At 36,000 rpm this rotor must pump 650 l/s of nitrogen from high vacuum into a backing line at up to 0.5 mbar; 40 are needed a year, and each has to come off for bearing changes and be balanced again. Heights run from the foot of the stator, a 184 bore with nine fixed blade rows: 3.5 high from 0, 10, 20 and 30, with bores of 134; 6.5 high from 40, 56 and 72, with bores of 116; and 10.5 high from 88 and 112, with bores of 98. Inside, the shaft's 1:20 cone is 14.03 across at 54, where a 20 sleeve meets the hub, and narrows upward to an M10 nut and washer at 96, while a fixed bearing tower 46 across ends at 52; clearances at rest are at least 1, and the hub may reach 70 °C.

Speed decides the material. A 43 long inlet blade loads its root with 2,810 x 3,770² x (0.091² - 0.048²)/2 = 120 MPa, and I estimate 250 MPa at the bell's rim, still to be tested. 6061 yields at about 275, so the rotor is 7075-T6. Drum and blades are one piece, turned with a collar for each row and then milled on five axes.

The drum is a bell, because the bearing tower stands inside it. It steps from 132 to 114 and 96 across, 1 clear of the fixed rows at rest. At speed the bell's rim grows by about 66 x 250/71,700 = 0.23, which leaves 0.77 there. The top two rows slope at 35 degrees and stay open near their tips, to catch gas. Below them come three at 22 and four at 10 degrees, whose blades overlap and block the way back.

The hub's bore grips the cone by 0.03. Its ends stand 8 out of the web, where speed widens them little. Twelve M4 holes in each of two planes take balancing screws, and four M6 threads take a puller.

The model, in FreeCAD:

```python
"""Pump rotor. Drum and blades are one piece, with two rings of holes for balancing screws and four threads for a puller.

The foot of the stator, from which the brief counts heights, lies at z = 156 here.
"""

import math
import FreeCAD as App
import Part
from FreeCAD import Vector

Z = Vector(0, 0, 1)
STACK_Z = 156
ROW_GAP = 1.5
TIP_GAP = 1
BLADE_T = 1
BLADE_LAND = 0.3
RIM_R = 92
TIP_R = RIM_R - TIP_GAP
ROWS = {"outlet": (10, 3.5, 4), "middle": (22, 6.5, 3), "inlet": (35, 10.5, 2)}  # blade angle, row height, stages
BLADES, ROOT_RS = {"outlet": 26, "middle": 36, "inlet": 32}, {"outlet": 66, "middle": 57, "inlet": 48}
STAGES = [kind for kind, (_, _, count) in ROWS.items() for _ in range(count)]
STAGE_H = {kind: 2 * (h + ROW_GAP) for kind, (_, h, _) in ROWS.items()}
STAGE_ZS = [STACK_Z + sum(STAGE_H[kind] for kind in STAGES[:k]) for k in range(len(STAGES))]
STACK_TOP = STACK_Z + sum(STAGE_H[kind] for kind in STAGES)
ROTOR_ZS = {kind: [z + 1.5 * h + ROW_GAP for z, k in zip(STAGE_ZS, STAGES) if k == kind] for kind, (_, h, _) in ROWS.items()}
BELL_Z, ROTOR_TOP, ROTOR_WEB, HUB_R, WELL_R = STACK_Z + 3, STACK_TOP - ROW_GAP, (218, 244), 12, 34
TRIM_HOLES = 12
TRIM_CIRCLE = 82
TRIM_Z = 215
TRIM_THREAD = 7
PULLER_CIRCLE = 40
PULLER_THREAD = 12
HUB_BORE = 14
HUB_TAPER = 1 / 20
HUB_NUT_Z = 252
HUB_SEAT_Z = 210
PITCHES = {3: 0.5, 4: 0.7, 5: 0.8, 6: 1, 8: 1.25, 10: 1.5, 12: 1.75, 16: 2}


def circle(diameter, count, z=0):
    """Points on a bolt circle, straddling the axes."""
    turns = [math.tau * (k + 0.5) / count for k in range(count)]
    return [Vector(diameter / 2 * math.cos(a), diameter / 2 * math.sin(a), z) for a in turns]


def core(d):
    return round(d - PITCHES[d], 1)


def run_out(pitch):
    return math.ceil(2 * pitch)


def tap(point, way, d, depth):
    """The hole of a blind thread, whose core hole runs two pitches deeper. It starts 1 mm outside the mouth."""
    thread = Part.makeCylinder(d / 2, depth + 1, point - way, way)
    return thread.fuse(Part.makeCylinder(core(d) / 2, depth + run_out(PITCHES[d]), point, way))


def turned(*outline):
    """Revolves an outline of (radius, z) or (radius, z, fillet) about the z axis."""
    corners = [Vector(point[0], 0, point[1]) for point in outline]
    bends = []  # start, middle and end of the fillet at each corner, or the corner alone
    for k, point in enumerate(outline):
        p = corners[k]
        if len(point) == 2:
            bends.append([p])
            continue
        radius = point[2]
        back = (corners[k - 1] - p).normalize()
        ahead = (corners[(k + 1) % len(corners)] - p).normalize()
        half = back.getAngle(ahead) / 2
        reach = radius / math.tan(half)
        inward = (back + ahead).normalize()
        bends.append([p + back * reach, p + inward * (radius / math.sin(half) - radius), p + ahead * reach])
    edges = []
    for k, bend in enumerate(bends):
        edges.append(Part.LineSegment(bends[k - 1][-1], bend[0]).toShape())
        if len(bend) == 3:
            edges.append(Part.Arc(*bend).toShape())
    return Part.Face(Part.Wire(edges)).revolve(Vector(0, 0, 0), Z, 360)


def blade(kind):
    """A flat blade along x, with its root inside the drum."""
    angle, h, _ = ROWS[kind]
    slope = math.radians(angle)
    rise = BLADE_T / math.cos(slope)
    wide = (h + rise - 2 * BLADE_LAND) / math.tan(slope)
    flat = (h - rise) / 2 / math.tan(slope)
    x = ROOT_RS[kind] - 2
    section = [(wide / 2, h / 2), (flat, h / 2), (-wide / 2, -h / 2 + BLADE_LAND),
               (-wide / 2, -h / 2), (-flat, -h / 2), (wide / 2, h / 2 - BLADE_LAND)]
    points = [Vector(x, y, z) for y, z in section]
    bar = Part.Face(Part.makePolygon(points + points[:1])).extrude(Vector(TIP_R + 1 - x, 0, 0))
    # The seam of the cylinder is turned away from the blade's tip
    tips = Part.makeCylinder(TIP_R, 2 * h, Vector(0, 0, -h)).rotated(Vector(0, 0, 0), Z, 180)
    return bar.common(tips).Solids[0]


def blade_gaps(kind, low, high):
    """What is milled away around the blades of one kind. Seen along the axis, those of the middle and outlet rows overlap."""
    pitch = 360 / BLADES[kind]
    ring = Part.makeCylinder(RIM_R + 1, high - low, Vector(0, 0, low))
    ring = ring.cut(Part.makeCylinder(ROOT_RS[kind], high - low, Vector(0, 0, low)))
    one = blade(kind)
    blades = [one.rotated(Vector(0, 0, 0), Z, pitch * (k + 0.5)).translated(Vector(0, 0, z))
              for z in ROTOR_ZS[kind] for k in range(BLADES[kind])]
    return ring.cut(blades)


def hub_cone(z):
    """Radius and height of a point of the hub's bore, which is 0.03 tighter across than the shaft's cone."""
    return (HUB_BORE - HUB_TAPER * (z - HUB_SEAT_Z)) / 2, z


def rotor_blank():
    """A bell that hangs over the bearing tower, still full to the rim. The hub's ends stand out of the web, so speed widens them little."""
    low, high = ROTOR_WEB
    return turned(hub_cone(HUB_SEAT_Z + 1), (7.5, HUB_SEAT_Z), (HUB_R, HUB_SEAT_Z), (HUB_R, low, 4), (28, low, 8), (52, BELL_Z + 22, 20), (56, BELL_Z),
                  (RIM_R, BELL_Z), (RIM_R, ROTOR_TOP),
                  (WELL_R, ROTOR_TOP), (WELL_R, high, 10), (HUB_R, high, 4), (HUB_R, HUB_NUT_Z), hub_cone(HUB_NUT_Z))


# The drum narrows by a step at each kind of row
steps = [BELL_Z, *[zs[-1] + ROWS[kind][1] / 2 for kind, zs in ROTOR_ZS.items()]]
rotor = rotor_blank()
for kind, low, high in zip(ROWS, steps, steps[1:]):
    rotor = rotor.cut(blade_gaps(kind, low, high))

holes = [tap(p, -Z, 4, TRIM_THREAD) for p in circle(TRIM_CIRCLE, TRIM_HOLES, ROTOR_TOP)]
holes += [tap(p, Vector(-p.x, -p.y, 0).normalize(), 4, TRIM_THREAD) for p in circle(2 * ROOT_RS["middle"], TRIM_HOLES, TRIM_Z)]
holes += [tap(p, -Z, 6, PULLER_THREAD) for p in circle(PULLER_CIRCLE, 4, ROTOR_WEB[1])]

result = rotor.cut(holes)
Part.show(result)
```
